A toy animal carries its flat head at one end of the body and its flat tail at the other, and this cross-piece holds either one. It stands between two side plates whose inner faces are 19 mm apart; each plate is 2.5 mm thick and has an upright slot of 7.8 by 2.5 mm at the cross-piece's mid-height. Head and tail are 2.5 mm thick and 24 mm high at the root, with a tenon 8 mm high at the centre and a lug at top and bottom that reaches from 8.9 to 12 mm off the centre. Children push them in without glue and then rock them sideways, so they must not work loose. The yearly need is 40,000.

One shape serves both ends, so a child cannot mix them up. I cut it by laser from 2.5 mm plywood, which suits the side plates' slots.

The body is 19 by 24 mm: the gap between the plates by the height of the root. An 8 mm tab on each side presses into its 7.8 mm slot and ends flush outside.

Sideways rocking decides the rest. A central slot alone would let the head lean about a short line, so the lugs at top and bottom get notches 3 mm deep, and the grip spreads over the full 24 mm. Slot and notches are 2.4 mm wide, 0.1 mm less than the sheet they hold, so the faces are pinched as well as the ends. The slot is 7.8 mm long for the 8 mm tenon. Between slot and notch 5.1 mm of wood remains.

CAD program (CadQuery, mm):

```python
"""Bulkhead."""

import cadquery as cq

T = 2.5  # basswood plywood; the slots follow it, so it is set to each batch's measured thickness
GRIP = 0.2  # every slot is this much shorter than its tab: twice the laser's scatter
PINCH = 0.1  # a slot whose tab is rocked in use is this much narrower than the sheet, too
LEAD = 0.4  # lead-in on the corners of tabs
TAB = 8
GEARBOX_W = 18.8
BOX_W = GEARBOX_W + 0.2
BULKHEAD_H, BULKHEAD_NOTCH = 24, 3


def tab(width, length=T):
    """A tab that stands on the origin and points along y, with its lead-in."""
    return (
        cq.Workplane("XY")
        .box(width, length, T, centered=(True, False, True))
        .edges("|Z and >Y")
        .chamfer(LEAD)
    )


def slot(length, width=T):
    """The hole, along x, that grips a tab as wide as length."""
    return cq.Workplane("XY").box(length - GRIP, width, T)


side_tab = tab(TAB).translate((0, BOX_W / 2, 0))
notches = (
    cq.Workplane("XY")
    .rarray(1, BULKHEAD_H - BULKHEAD_NOTCH, 1, 2)
    .box(T - PINCH, BULKHEAD_NOTCH, T)
)

bulkhead = (
    cq.Workplane("XY")
    .box(BOX_W, BULKHEAD_H, T)
    .union(side_tab.rotate((0, 0, 0), (0, 0, 1), -90))
    .union(side_tab.rotate((0, 0, 0), (0, 0, 1), 90))
    .cut(slot(TAB, T - PINCH).rotate((0, 0, 0), (0, 0, 1), 90))
    .cut(notches)
)

result = bulkhead
```
